A rover's battery pack needs a seat on the floor plate, which is lowered with the pack on it. Datum: middle of the pack, on the plate's top; x forward, y left, mm.
- Pack: 50 (x) x 160 (y) x 40 high, 640 g. Locked wheels push it sideways with 6.3 N.
- Floor plate: M3 screws from below at (±31, ±40); 3.1 dowel holes, 3 deep, at (31, ±65).
- A 20 wide strap ties the pack down through slots at x ±29.5, y 0.
- Two 3.2 leads leave the pack's right end at x -12, 16 and 24 up. They turn back to a connector beside the pack and must not touch the chassis wall at y -96.5.
- Connector: 8 wide, 15.6 high, its middle at x -34 and 20 up. The pack's half, from y -59.5 to -68, must stay put when the other half is pulled.
- 100 a year.

The pack has to be located, its leads guarded and half a connector held. One PETG print does all three, standing on its own floor.

The tray has 2 mm walls, 14 mm high, with 1 mm of play round the pack and a chamfered mouth. The strap holds the pack down, so the walls only stop it sliding. Two windows in the floor save material.

Six blocks, 9 mm high, stand outside the long walls. Four take heat-set inserts for the floor screws. Two take glued dowels in blind holes 5.5 mm deep, which leaves 2.5 mm of an 8 mm dowel for the plate.

At the right end a fence 27 mm high surrounds the turning leads. It reaches y -95.2, so it stands between them and the wall. Beside the pack a saddle 12.2 mm high carries the connector's fixed half. A tunnel 5 mm wide under its top lets a cable tie pass round both.

The model, in CadQuery:

```python
"""Battery cradle."""

import cadquery as cq

UP = (True, True, False)
SIDES = (-1, 1)  # right, left
CORNERS = [(end, side) for end in (-1, 1) for side in SIDES]  # rear right, rear left, front right, front left
PLATE = 3
INSERT_HOLE, INSERT_DEPTH, BOSS_D = 4, 7.5, 9  # M3 heat-set inserts, 6 long
WALL = 2  # printed walls
DOWEL_DEPTH = 5.5
DOWEL_HOLE, DRILL_POINT = 3.1, 0.3  # dowels are glued into the prints, and free in the plates; a drill's point is 0.3 d long
BOX_L = 248
CLEARANCE = 40
BOX_LOW = CLEARANCE + PLATE
BATTERY_X = 50
BATTERY_Y = 160
CRADLE_H, CRADLE_PLAY, CRADLE_EAR_X, CRADLE_EAR_Y = 14, 1, 31, 40
CRADLE_EARS = [(end * CRADLE_EAR_X, side * CRADLE_EAR_Y) for end, side in CORNERS]
CRADLE_DOWELS = [(CRADLE_EAR_X, side * 65) for side in SIDES]
XT60_W = 15.6
XT60_T = 8
XT60_L = 24
XT60_SEAM = 15.5
BATTERY_PLUG, SADDLE_L, SADDLE_BAR = (-34, -44, 63), 12, 4
SADDLE_Y = BATTERY_PLUG[1] - (XT60_SEAM + XT60_L) / 2  # the pack's half of the connector is tied to a saddle on the cradle
PACK_LEAD_X, PACK_LEAD_Y, FENCE_ROOM, FENCE_H = -12, -91, 2.2, 27  # the pack's leads turn inside a fence on the cradle
TIE_W = 3.6


def dowel_seat():
    """The blind hole for a dowel in a printed foot, with its lead-in."""
    return (
        cq.Workplane("XZ")
        .polyline([
            (0, 0),
            (DOWEL_HOLE / 2 + 0.4, 0),
            (DOWEL_HOLE / 2, 0.4),
            (DOWEL_HOLE / 2, DOWEL_DEPTH),
            (0, DOWEL_DEPTH + DRILL_POINT * DOWEL_HOLE),
        ])
        .close()
        .revolve(360, (0, 0), (0, 1))
    )


length, width, saddle = BATTERY_X + 2 * CRADLE_PLAY, BATTERY_Y + 2 * CRADLE_PLAY, BATTERY_PLUG[2] - XT60_W / 2 - BOX_LOW
dowel, bay = dowel_seat(), PACK_LEAD_X - BATTERY_PLUG[0] + 2 * FENCE_ROOM

cradle = cq.Workplane().box(length + 2 * WALL, width + 2 * WALL, CRADLE_H, centered=UP).edges("|Z").fillet(5)
bosses = cq.Workplane().pushPoints(CRADLE_EARS + CRADLE_DOWELS).rect(BOSS_D + 2, BOSS_D).extrude(BOSS_D)
inserts = cq.Workplane().pushPoints(CRADLE_EARS).circle(INSERT_HOLE / 2).extrude(INSERT_DEPTH)
cradle = cradle.union(bosses).cut(inserts)
for x, y in CRADLE_DOWELS:
    cradle = cradle.cut(dowel.translate((x, y, 0)))

pocket = cq.Workplane(origin=(0, 0, WALL)).box(length, width, CRADLE_H, centered=UP).edges("|Z").fillet(3)
cradle = cradle.cut(pocket)
cradle = cradle.newObject(cradle.faces(">Z").val().innerWires()).edges().chamfer(0.8)

# floor and wall of the fence round the pack's leads
fence_x, fence_y = (PACK_LEAD_X + BATTERY_PLUG[0]) / 2, PACK_LEAD_Y - FENCE_ROOM + bay / 2
fence = (
    cq.Workplane(origin=(fence_x, fence_y, 0))
    .box(bay + 2 * WALL, bay + 2 * WALL, FENCE_H, centered=UP)
    .edges("|Z")
    .fillet(5 + WALL)
)
hollow = cq.Workplane(origin=(fence_x, fence_y, WALL)).box(bay, bay, FENCE_H, centered=UP).edges("|Z").fillet(5)
fence = fence.cut(hollow).cut(cq.Workplane().box(BOX_L, width + WALL, FENCE_H, centered=UP))
cradle = cradle.union(fence)

# saddle, with a tunnel for the tie
saddle_x = BATTERY_PLUG[0] - XT60_T / 2
saddle_base = cq.Workplane(origin=(saddle_x, SADDLE_Y, 0))
tunnel = cq.Workplane(origin=(saddle_x, SADDLE_Y, PLATE)).box(
    XT60_T, TIE_W + 1.4, saddle - SADDLE_BAR - PLATE, centered=(False, True, False)
)
cradle = (
    cradle
    .union(saddle_base.box(XT60_T, SADDLE_L, saddle, centered=(False, True, False)))
    .union(saddle_base.box(XT60_T + WALL + 1, SADDLE_L, PLATE, centered=(False, True, False)))
    .cut(tunnel)
)

windows = (
    cq.Workplane()
    .rarray(1, BATTERY_Y / 2, 1, 2)
    .rect(BATTERY_X - 20, BATTERY_Y / 2 - 26)
    .extrude(WALL)
    .edges("|Z")
    .fillet(6)
)
cradle = cradle.cut(windows)

result = cradle
```
